- Keeps a motor's rotor from being pulled out of its bearings. The datum is the shaft's lower end face; depths run away from the shaft.
- Shaft: 6 mm diameter, with an M3 thread in its end.
- Bearing: the inner ring, 6 to 8.9 mm across, turns with the shaft and lies level with the datum. A fixed shield starts at 9.1 mm.
- Surrounding bore: 15 mm, fixed. The aircraft's arm closes it at 3 mm depth.
- Screw: M3 countersunk, head 6.72 mm across.
- Thrust of 106 N passes from the inner ring's face to the screw's side; 6,300 rpm either way.
- Dust and water come from below.
- 1,500 needed each year.

Only 3 mm lies between the shaft and the arm, so the screw head has to sink into the cap. A cap 2.5 mm thick overall takes a 90 degree countersink with a 3.4 mm hole and still leaves 0.5 mm to the arm.

A land 8 mm across and 0.4 mm high touches both the shaft's end and the inner ring. Seating on the shaft lets the screw be tightened without squeezing the bearing. Thrust bears on the ring from 6 to 8 mm: 106 N over 22 mm² is 4.8 MPa.

The disc itself is 10 mm across. It covers the shield's gap by 0.45 mm all round, to turn away some of the dirt, while the land's height keeps it 0.4 mm off the bearing's face. I turn it from 303 stainless bar, which cuts freely and needs no coating. The land is cut in a second chucking.

CAD program (FreeCAD, mm):

```python
"""End cap. z = 0 is the countersunk face, at 2.5 mm depth; z rises towards the shaft, whose end is at z = 2.5."""

import FreeCAD as App
import Part
from FreeCAD import Vector

LEAD_IN = 0.3
CAP_D, CAP_H = 10, 2.5
CAP_LAND_D, CAP_LAND_H = 8, 0.4
CAP_HOLE = 3.4
SCREW_HEAD_D = 6.72

cap = Part.makeCylinder(CAP_D / 2, CAP_H - CAP_LAND_H)
cap = cap.makeChamfer(LEAD_IN, [e for e in cap.Edges if e.BoundBox.ZMax < 0.01])
cap = cap.fuse(Part.makeCylinder(CAP_LAND_D / 2, CAP_H)).removeSplitter()

# 90 degree countersink: the cone is as deep as its radius
cap = cap.cut(Part.makeCylinder(CAP_HOLE / 2, CAP_H + 2, Vector(0, 0, -1)))
cap = cap.cut(Part.makeCone(SCREW_HEAD_D / 2, 0, SCREW_HEAD_D / 2))

result = cap.removeSplitter()
Part.show(result)
```
